The open end of a boom's outer tube, a 280 mm square hollow section with 15 mm walls and 30 mm corner radii, spreads under the sliding pads inside it, which press on one wall with an estimated 100 kN. Stiffen it from outside. Measured back from the mouth, the heads of the pads' bolts begin at 62 mm; the inner tube's end plate closes to 5 mm in front of the mouth, and a hose tray slides over the tube with its underside 175 mm above the tube's axis. Sixty a year.

A closed ring ties all four walls together, so a wall that is pushed outward pulls on its neighbours. I cut it in one piece from 20 mm S355 plate: 324 square with 35 corner radii, which leaves a rim of 22 round the tube. The top is then 162 above the axis and passes 13 under the tray.

Rolled section varies, so the window is 283 wide and 283.1 high. It is set off centre: the collar hangs with its upper edge on the tube, and the slack falls below and at the sides, where the weld fills it. The window's corners follow the tube's 30 radius. The ring sits 10 to 30 behind the mouth, clear of both the end plate and the bolt heads. Four separate bars would need welded corners just where the ring is pulled.

The model, in build123d:

```python
"""Mouth collar. Z is the tube's axis and points out of the mouth, Y points up, and z = 0 lies 20 behind the mouth."""

import functools
import math
from collections import namedtuple
from build123d import *

Z = Vector(0, 0, 1)
S355 = "structural steel S355"
ORANGE = "#e8681c paint"
Section = namedtuple("Section", "w h wall")
WELD_FIT = 0.1  # between the section's top and the window's upper edge, as drawn
SECTION_FIT = 3  # across a hollow section, as it is rolled, in a plate's window
OUTER = Section(280, 280, 15)
COLLAR_T = 20
COLLAR_RIM = 22
pieces = {}


def title(make):
    """A piece's name: make_boom_tube gives "Boom tube"."""
    return make.__name__.removeprefix("make_").replace("_", " ").capitalize()


def listed(**entry):
    def enter(make):
        pieces[title(make)] = entry if "bought" in entry else {"folder": make.__name__.removeprefix("make_"), **entry}
        return functools.cache(make)

    return enter


def made(material, finish, **more):
    return listed(material=material, finish=finish, **more)


def box(x0, x1, y0, y1, r=0):
    return [(x0, y0, r), (x1, y0, r), (x1, y1, r), (x0, y1, r)]


def oblong(length, width, r=0):
    return box(-length / 2, length / 2, -width / 2, width / 2, r)


Eye = namedtuple("Eye", "x y r")


def course(corners, closed=True):
    """Lines and arcs through corners: (x, y), (x, y, fillet radius), or an Eye that is passed anticlockwise."""
    rounds = []
    for k, corner in enumerate(corners):
        here, r = Vector(corner[:2]), corner[2] if len(corner) > 2 else 0
        if r and not isinstance(corner, Eye):
            back, ahead = ((Vector(corners[n % len(corners)][:2]) - here).normalized() for n in (k - 1, k + 1))
            here += (back + ahead).normalized() * r / math.sqrt((1 - back.dot(ahead)) / 2)
            r = math.copysign(r, ahead.cross(back).Z)
        rounds.append((here, r))
    runs = []
    for (a, ra), (b, rb) in zip(rounds, rounds[1:] + rounds[:closed]):
        way = (b - a).normalized().rotate(Axis.Z, math.degrees(math.asin((ra - rb) / (b - a).length)))
        runs.append((a + way.cross(Z) * ra, b + way.cross(Z) * rb, way, rb))
    edges = []
    for (start, end, way, r), following in zip(runs, runs[1:] + runs[:1]):
        edges.append(Edge.make_line(start, end))
        if r:
            edges.append(Edge.make_tangent_arc(end, way, following[0]))
    return edges


def outline(corners):
    face = Face(Wire(course(corners)))
    return face if face.normal_at().Z > 0 else -face


def plate(t, corners, bores=(), windows=()):
    """A flat piece about z = 0: its outline (or a disc's diameter), round holes (x, y, d) and windows."""
    with BuildPart() as part:
        with BuildSketch(Plane.XY.offset(-t / 2)):
            if isinstance(corners, list):
                add(outline(corners))
            else:
                Circle(corners / 2)
            for size in {d for _, _, d in bores}:
                with Locations([(x, y) for x, y, d in bores if d == size]):
                    Circle(size / 2, mode=Mode.SUBTRACT)
            if windows:
                add([outline(window) for window in windows], mode=Mode.SUBTRACT)
        extrude(amount=t)
    return part.part


def collar(section):
    return plate(COLLAR_T, oblong(section.w + 2 * COLLAR_RIM, section.h + 2 * COLLAR_RIM, 35), windows=[slip_over(section)])


def slip_over(section, x=0, y=0):
    """The window by which a plate is slipped over a hollow section; it is welded with its upper edge lying on the section."""
    w, h = (section.w + SECTION_FIT) / 2, section.h / 2
    return box(x - w, x + w, y - h - SECTION_FIT, y + h + WELD_FIT, 2 * section.wall)


@made(S355, ORANGE)
def make_mouth_collar():
    return collar(OUTER)


result = make_mouth_collar()
```
